Two leads, 5.4 mm thick, leave a stage's carriage through a recess in the underside of its table. Just below them the bridge's rear beam slides past at up to 2 m/s, day and night. Something has to keep the leads off it.

Datum: the carriage's middle (x 0, y 0, rearward positive) and the top of its rear plate (z 0). The rear plate starts at y 98, and has two M4 threads, 10 deep, in its top at x 72 and 97, y 109. The beam lies in front of it, from y 83 to 98, with its top at z -3. The recess spans x 56 to 111.5 and y 58 to 119, runs on to the rear from x 74, and has its roof at z 10.

The leads cross the beam at about x 76 and 107. Clips hold them to the roof at y 109; the clips' screws are at x 72 and 97, with heads reaching down to z 5.2.

Only the leads' own stiffness presses on the part; allow 10 N. It must not shed particles or cut the jackets. 40 stages a year, one in each.

A flat sheet on the rear plate, reaching forward under the leads, is enough. It measures 51 × 37 mm and ends at y 79, 4 mm beyond the beam's inner edge, so the leads can't droop onto that edge.

At 1 mm thick it takes little of the 10 mm under the recess's roof. It overhangs the rear plate by 19 mm. There 10 N at the tip bends it 10 × 19³ / (3 × 70,000 × 4.25) = 0.08 mm, against 3 mm of air above the beam.

Two M4 button screws hold it, directly below the clips' screws. Their heads reach up to z 3.2, which leaves 2 mm between the heads.

The outline is laser-cut from 5052-H32 and needs no bend or tooling. Corners have a 4 mm radius, and tumbling takes the sharpness off every edge that a jacket could rub on. Anodising gives a hard, clean surface.

CAD program (FreeCAD, mm):

```python
"""Lead guard. Lies on the rear plate under the two P-clips, and keeps the leads off the bridge's rear beam."""

import FreeCAD as App
import Part
from FreeCAD import Vector

UP = Vector(0, 0, 1)
CLEARANCE = {3: 3.4, 4: 4.5, 5: 5.5, 6: 6.6, 10: 11}
LEAD_CLIPS_X, LEAD_CLIP_Y = (72, 97), 109  # the screws of the P-clips that hold the two leads, and of the guard under them
GUARD_X, GUARD_Y, GUARD_T, GUARD_R = (59, 110), (79, 116), 1, 4


def block(xs, ys, zs):
    return Part.makeBox(xs[1] - xs[0], ys[1] - ys[0], zs[1] - zs[0], Vector(xs[0], ys[0], zs[0]))


def drilled(shape, mouths, way, d, depth):
    return shape.cut([Part.makeCylinder(d / 2, depth, mouth, way) for mouth in mouths])


guard = block(GUARD_X, GUARD_Y, (0, GUARD_T))
corners = [e for e in guard.Edges if e.BoundBox.ZLength > GUARD_T / 2]
guard = guard.makeFillet(GUARD_R, corners)
guard = drilled(guard, [Vector(x, LEAD_CLIP_Y, 0) for x in LEAD_CLIPS_X], UP, CLEARANCE[4], GUARD_T)

result = guard
Part.show(result)
```
